- Turned by a hand crank through 1:1 mitre gears, it raises a 45 N instrument head by 70 mm. The head must stay put when the crank is let go.
- Datum: the point where the gears' axes cross; heights go up from there.
- Gear: bore 6 mm, hub face at 18, held by a 2 mm cross pin at 14.5. Nothing of this part may lie below 7 mm.
- It turns in a bronze bush, bore 6 mm, whose 14 mm flange faces up at 28.2 and takes the weight.
- The nut is 16 mm high. Its underside travels from 31.5 to 101.5, and this part must stop it at both ends. A 15 mm washer with an M4 screw is available for the top.
- Someone will force the crank at a stop: 1 N·m.
- 2 mm of lift per turn, greased, indoors; 1,000 a year.

Holding without a brake decides the thread. Tr10x2 gives the 2 mm per turn at a lead angle of atan(2/(π x 9)) = 4°. Friction of 0.15 corresponds to about 8.5°, so the weight can't turn it.

I turn it in one piece from 303 stainless. The 5.95 mm journal runs from 7.5 up through gear and bush to a 14 mm collar. The collar rests on the bush's flange at 28.2, and its top at 31.5 is the nut's lower stop. Above it, a 7.2 mm relief, 3.5 mm long, lets the threading tool run out below the 7.4 mm root.

The screw ends at 117.5, level with the nut's top at full lift, so the washer there is the upper stop. Its M4 thread is 11 mm deep.

At 1 N·m the plain journal sees 16 x 1,000/(π x 5.95³) = 24 MPa. Even four times that beside the pin hole stays below the 140 MPa or so at which 303 yields in shear.

The model, in CadQuery:

```python
"""Lift screw."""

import cadquery as cq

PITCH = {3: 0.5, 4: 0.7, 6: 1}  # metric coarse threads
LEAD_IN = 0.4
RUN = 0.05  # running clearance, off the shaft
LIFT_DOWN, LIFT_UP = 22, 48
WHEEL_Z = 30.5
SHAFT_D = 6
SHAFT_IN = 7.5
PIN_D = 2
GEAR_MOUNT = 18
GEAR_PIN = 14.5
THRUST_T = 2
ARCH_LEG = 8
ARCH_UNDER = WHEEL_Z + GEAR_MOUNT + 0.2
ARCH_TOP = ARCH_UNDER + ARCH_LEG
SCREW_D = 10
SCREW_ROOT = 7.4
SCREW_RELIEF_D = 7.2
SCREW_RELIEF_L = 3.5
COLLAR_D, COLLAR_Z0, COLLAR_Z1 = 14, ARCH_TOP + THRUST_T, 62
NUT_H = 16
NUT_Z = COLLAR_Z1 + LIFT_DOWN
SCREW_TOP, STOP_THREAD_L = NUT_Z + NUT_H + LIFT_UP, 11


def tapped(body, d, depth):
    """Blind threads; the tap drill runs two pitches further."""
    return body.cboreHole(d - PITCH[d], d, depth, depth + 2 * PITCH[d])


r, collar, thread, root, relief = (SHAFT_D - RUN) / 2, COLLAR_D / 2, SCREW_D / 2, SCREW_ROOT / 2, SCREW_RELIEF_D / 2
z0, z1, top = COLLAR_Z0 - WHEEL_Z, COLLAR_Z1 - WHEEL_Z, SCREW_TOP - WHEEL_Z
screw = (
    cq.Workplane("XZ")
    .polyline([
        (0, SHAFT_IN), (r - LEAD_IN, SHAFT_IN), (r, SHAFT_IN + LEAD_IN), (r, z0),
        (collar, z0), (collar, z1), (relief, z1), (relief, z1 + SCREW_RELIEF_L),
        (thread, z1 + SCREW_RELIEF_L), (thread, top - thread + root), (root, top), (0, top),
    ])
    .close()
    .revolve(360, (0, 0, 0), (0, 1, 0))
)
screw = tapped(screw.faces(">Z").workplane(origin=(0, 0, top)), 4, STOP_THREAD_L)
screw = screw.faces(">Z").edges(cq.selectors.RadiusNthSelector(0)).chamfer(LEAD_IN)
screw = screw.cut(
    cq.Workplane("YZ", origin=(0, 0, GEAR_PIN)).circle(PIN_D / 2).extrude(SHAFT_D / 2 + 1, both=True)
)

result = screw
```
